- Keeps stray magnetic fields from outside off an encoder's sensor board.
- Datum: rear face of the plastic carrier it sits on, z rearward; x toward the board's connector.
- Carrier: 66 across, with M3 screws on a 58 circle at 60°, 180° and 300°; cap heads 5.5 across.
- Board: 45 across, rear face at z 7.7, screw heads up to z 9.4.
- Plug: 9 wide, 3.8 high, centred at z 4, pushed in along −x with the shield in place.
- Cover: inner wall at radius 33, ceiling at z 11.3. Leads run round inside it, down to radius 27.
- Around 100 °C, dry, no load beyond lightly tightened screws.
- Production: 30 000 a year.

Stray fields call for a closed path of magnetic steel, and a low-carbon sheet is the cheapest one. I draw a flanged cup from 0.61 mm DC01, then trim it, pierce it and zinc it.

The cup is 47 mm inside and 9.9 mm deep. That leaves 1 mm round the board, 0.5 mm over its screw heads and about 0.8 mm below the cover. The round blank is about √(65² + 4 × 47.6 × 9.9) = 78 mm across, 1.64 times the cup, which one draw can manage. Bends of 1.5 mm help the sheet flow and leave the screw heads a flat seat.

The flange, 65 mm across, is clamped by the carrier's own screws through three 3.4 mm holes. A window of 12 × 4.8 mm in the wall passes the plug, so the harness can be unplugged without loosening anything that holds the board.

The part in FreeCAD (millimetres):

```python
"""Encoder shield. The window looks toward +x; the plug goes in and out through it while the shield stays on."""

import FreeCAD as App
import Part
from FreeCAD import Vector
from math import cos, radians, sin, tan

rear_at = 125.3
m3_clear = 3.4
shaft_end_at = 127
stand_h = 1.5
encoder_at = rear_at + stand_h
post_pcd = 58
post_angle = 30
holder_h = 5.7
sensor, sensor_gap = (5, 4.4, 1.2), 1
board_at = shaft_end_at + holder_h + sensor_gap + sensor[2]
carrier_t = 2
shield_d, shield_t, shield_bore, shield_depth, shield_bend = 65, 0.61, 47, 9.9, 1.5
shield_at = encoder_at + carrier_t
header_angle = 210
shield_window = (12, 4.8)


def polar(r, angle):
    return r * cos(radians(angle)), r * sin(radians(angle))


def ring_of(pcd, count, start):
    return [polar(pcd / 2, start + k * 360 / count) for k in range(count)]


def section(points):
    """A half section through (radius, z) or (radius, z, corner radius), to revolve about z."""
    spots = [Vector(p[0], 0, p[1]) for p in points]
    corners = []
    for i, p in enumerate(points):
        spot = spots[i]
        if len(p) < 3:
            corners.append((spot, None, spot))
            continue
        to_last = (spots[i - 1] - spot).normalize()
        to_next = (spots[(i + 1) % len(spots)] - spot).normalize()
        half = to_last.getAngle(to_next) / 2
        reach = p[2] / tan(half)
        middle = spot + (to_last + to_next).normalize() * (p[2] / sin(half) - p[2])
        corners.append((spot + to_last * reach, middle, spot + to_next * reach))
    edges = []
    for i, (first, middle, last) in enumerate(corners):
        if middle is not None:
            edges.append(Part.Arc(first, middle, last).toShape())
        edges.append(Part.LineSegment(last, corners[(i + 1) % len(corners)][0]).toShape())
    return Part.Face(Part.Wire(edges))


def shield_line(out):
    """The shield's inner (out = 0) or outer (out = thickness) face, from its axis to its rim."""
    r = shield_bore / 2 + out
    return [(0, shield_depth + out), (r, shield_depth + out, shield_bend + out), (r, out, shield_bend + shield_t - out), (shield_d / 2, out)]


plug_z, plug_h = 0.2, 3.8
shield_window_z = board_at - shield_at - plug_z - plug_h / 2

profile = section([*shield_line(0), *shield_line(shield_t)[::-1]])
shield = profile.revolve(Vector(0, 0, 0), Vector(0, 0, 1), 360)

holes = [Part.makeCylinder(m3_clear / 2, shield_t + 2, Vector(x, y, -1))
         for x, y in ring_of(post_pcd, 3, post_angle - header_angle)]

window_w, window_h = shield_window
window = Part.makeBox(shield_bore / 2 + 2, window_w, window_h,
                      Vector(0, -window_w / 2, shield_window_z - window_h / 2))
window = window.makeFillet(0.7, [e for e in window.Edges if e.BoundBox.XLength > 1])

result = shield.cut([*holes, window])
Part.show(result)
```
